- One layer of one tooth in a servo motor's stator: 12 teeth at 30°, each stack 45 mm long and closed by a pierced end sheet.
- Sizes are radii from the motor's axis, along the tooth's centreline.
- Inside: a rotor of 46 mm diameter, eight poles, field at up to 300 Hz.
- Outside: a frame bore of 75 K6, heated to 150 °C to take the stator. The stator must stay tight with the frame at 100 °C.
- On the tooth: 43 turns of wire, 0.855 mm over the enamel, on a 0.25 mm liner with 0.5 mm outer corners.
- An insulating cap at each end has a 1.9 mm peg at radius 34.8.
- A moulded resin key, 2.6 mm wide, fills the tooth's back from radius 36.6.
- Peak torque: 7.1 N m over the 12 teeth.
- 64 million a year.

At 64 million a year, only a progressive die makes sense, and it can also join the sheets. Two half-sheared pegs, 1.5 mm across and 0.25 high, lock each 0.5 mm sheet into the next, so whole teeth leave the press.

The bore is 47 mm, for a 0.5 mm gap to the rotor. The tooth is 6 mm wide. Its flux splits both ways in the yoke, which is therefore 3 mm thick at the joints. The tip widens to 9.6 mm to gather flux and retain the coil. The slot runs from 24.5 to 33.4 mm, with 0.5 mm corners to match the liner.

A round tongue of 0.8 mm radius fits the neighbour's groove with 0.02 mm of play and lines up the ring. The back lies on a 75.1 mm circle. Aluminium grows about 11.5e-6 per K more than steel, so warming both by 80 K takes 75 x 11.5e-6 x 80 = 0.07 mm of the 0.1 mm interference, and the stator stays tight.

The model, in FreeCAD:

```python
"""Stator sheet."""

import math
import FreeCAD as App
import Part
from FreeCAD import Vector

STATOR_D = 75
STATOR_KEY_W = 2.6
STATOR_KEY_FROM = 36.6
TEETH, SHEET_T = 12, 0.5
LOCK_D, LOCK_H = 1.5, 0.25  # half-sheared pegs lock each sheet to the next
STATOR_BORE, SHRINK_FIT = 47, 0.1  # in a K6 bore; with the frame at 100 C, 0.03 of it is left, which holds ten times the peak torque
TOOTH_W, TIP_W = 6, 9.6
SLOT_IN, SLOT_OUT = 24.5, 33.4  # from the axis to the back of the tip, and to the yoke
TONGUE_AT, TONGUE_R = 36, 0.8
TOOTH_LOCKS = [(26.5, 0), (31, 0)]
PEG_AT = 34.8
PEG_D = 2
LINER_T = 0.25


def polar(radius, degrees):
    return Vector(radius * math.cos(math.radians(degrees)), radius * math.sin(math.radians(degrees)), 0)


def lean(height, degrees):
    return height * math.tan(math.radians(degrees))


def tooth_outline():
    """One tooth with its share of the yoke; a tongue on one side lies in its neighbour's groove."""
    half = 180 / TEETH
    bore_r = STATOR_BORE / 2
    outer_r = (STATOR_D + SHRINK_FIT) / 2
    groove_r = TONGUE_R + 0.02
    tip_x = math.sqrt(bore_r**2 - (TIP_W / 2) ** 2)

    # from the bore to the tongue
    upper = [
        Vector(tip_x, TIP_W / 2, 0),
        Vector(SLOT_IN, TIP_W / 2, 0),
        Vector(SLOT_IN, TOOTH_W / 2, 0),
        Vector(SLOT_OUT, TOOTH_W / 2, 0),
        Vector(SLOT_OUT, lean(SLOT_OUT, half), 0),
        polar(TONGUE_AT - TONGUE_R, half),
    ]
    # from the groove back to the bore
    lower = [
        polar(TONGUE_AT - groove_r, -half),
        Vector(SLOT_OUT, -lean(SLOT_OUT, half), 0),
        Vector(SLOT_OUT, -TOOTH_W / 2, 0),
        Vector(SLOT_IN, -TOOTH_W / 2, 0),
        Vector(SLOT_IN, -TIP_W / 2, 0),
        Vector(tip_x, -TIP_W / 2, 0),
    ]
    tongue_end = polar(TONGUE_AT + TONGUE_R, half)
    tongue_mid = polar(TONGUE_AT, half) + polar(TONGUE_R, half + 90)
    groove_start = polar(TONGUE_AT + groove_r, -half)
    groove_mid = polar(TONGUE_AT, -half) + polar(groove_r, 90 - half)
    rim_start, rim_end = polar(outer_r, half), polar(outer_r, -half)

    edges = Part.makePolygon(upper).Edges
    edges += [
        Part.Arc(upper[-1], tongue_mid, tongue_end).toShape(),
        Part.LineSegment(tongue_end, rim_start).toShape(),
        Part.Arc(rim_start, Vector(outer_r, 0, 0), rim_end).toShape(),
        Part.LineSegment(rim_end, groove_start).toShape(),
        Part.Arc(groove_start, groove_mid, lower[0]).toShape(),
    ]
    edges += Part.makePolygon(lower).Edges
    edges.append(Part.Arc(lower[-1], Vector(bore_r, 0, 0), upper[0]).toShape())
    return Part.Face(Part.Wire(edges))


shape = tooth_outline()
locks = TOOTH_LOCKS
last = False

sheet = shape.extrude(Vector(0, 0, SHEET_T))

# upright edges at the root and the tip of the tooth
corners = [
    e for e in sheet.Edges
    if abs(e.CenterOfMass.z - SHEET_T / 2) < 1e-6 and abs(abs(e.CenterOfMass.y) - TOOTH_W / 2) < 1e-6
]
sheet = sheet.makeFillet(2 * LINER_T, corners)

peg_hole = Part.makeCylinder(PEG_D / 2, SHEET_T, Vector(PEG_AT, 0, 0))
key = Part.makeBox(3, STATOR_KEY_W, SHEET_T, Vector(STATOR_KEY_FROM, -STATOR_KEY_W / 2, 0))
key = key.makeFillet(0.3, [e for e in key.Edges if abs(e.CenterOfMass.z - SHEET_T / 2) < 1e-6])
sheet = sheet.cut(peg_hole).cut(key)

for x, y in locks:
    sheet = sheet.cut(Part.makeCylinder(LOCK_D / 2, SHEET_T if last else LOCK_H, Vector(x, y, 0)))
    if not last:
        sheet = sheet.fuse(Part.makeCylinder(LOCK_D / 2, LOCK_H, Vector(x, y, SHEET_T)))

result = sheet.removeSplitter()
Part.show(result)
```
